- Two parallel arms, 194 mm apart, carry one serving tray out from a column. This is one of them; 6,000 a year.
- Datum: the rear face of the steel root plate, 6.35 thick, from which the arm stands out level.
- Tray: 500 wide and 425 deep, its middle 230 mm from the datum. Its flat ribs rest on the arm, and it is held at 130.4 and 330.4 mm, from above, through bosses that end 1 mm higher than the ribs.
- Worst load: a 10 kg dish centred 100 mm in from a rear corner, which puts 125 N on the nearer arm at 343 mm.
- The tray below lies 212 mm under this tray's ribs; 160 mm of that must stay free for dishes.
- Guests and waiters see it and brush against it.
- A domed plastic plug for 25.4 mm tube, pressed in after coating, closes its free end.

A round tube has no edges to catch a sleeve once the plug covers its sawn end, and it welds to the root plate all round. I take 25.4 x 2.1 mm tube in S235, sawn to 352 mm, so that it ends 22 mm beyond the outer fixing.

At the root, 125 N x 343 mm = 43 N m on 828 mm³ gives 52 MPa. At the inner fixing the hole weakens the tube, but the moment has fallen to 27 N m, and the stress is about 43 MPa. The arm itself bends less than 1 mm under the dish.

The tube takes 25 of the 212 mm below the tray and leaves 187.

For the tray's screws, two 7 mm holes go through the upper wall only and take M5 rivet nuts, whose 1 mm heads meet the tray's bosses. The underside stays whole. After welding, arm and plate are powder coated together.

CAD program (build123d, mm):

```python
"""Tray arm, drawn upright: its root is at z = 0, its free end at the top, and +Y is its upper side once fitted."""

from build123d import *

PLATE = 4.76
HEAVY_PLATE = 6.35
TRAY_Y = -38
TRAY_SCREW_Y = 100
RIVET_NUT_D = 7
ARM_D = 25.4
ARM_WALL = 2.1
ARM_END_Y = -160
COLUMN_Y = 194
SPINE_Y = COLUMN_Y + PLATE
ROOT_Y = SPINE_Y - HEAVY_PLATE
UP = (Align.CENTER, Align.CENTER, Align.MIN)
AHEAD = Rot(-90, 0, 0)


def sleeve(d, inside, length):
    with BuildPart() as tube:
        with BuildSketch():
            Circle(d / 2)
            Circle(inside / 2, mode=Mode.SUBTRACT)
        extrude(amount=length)
    return tube.part


ARM_L = ROOT_Y - ARM_END_Y
ARM_HOLES = [ROOT_Y - TRAY_Y - y for y in (-TRAY_SCREW_Y, TRAY_SCREW_Y)]  # from the root

with BuildPart() as arm:
    add(sleeve(ARM_D, ARM_D - 2 * ARM_WALL, ARM_L))
    with Locations(*[Pos(0, 0, z) * AHEAD for z in ARM_HOLES]):
        Cylinder(RIVET_NUT_D / 2, ARM_D, align=UP, mode=Mode.SUBTRACT)

result = arm.part
```
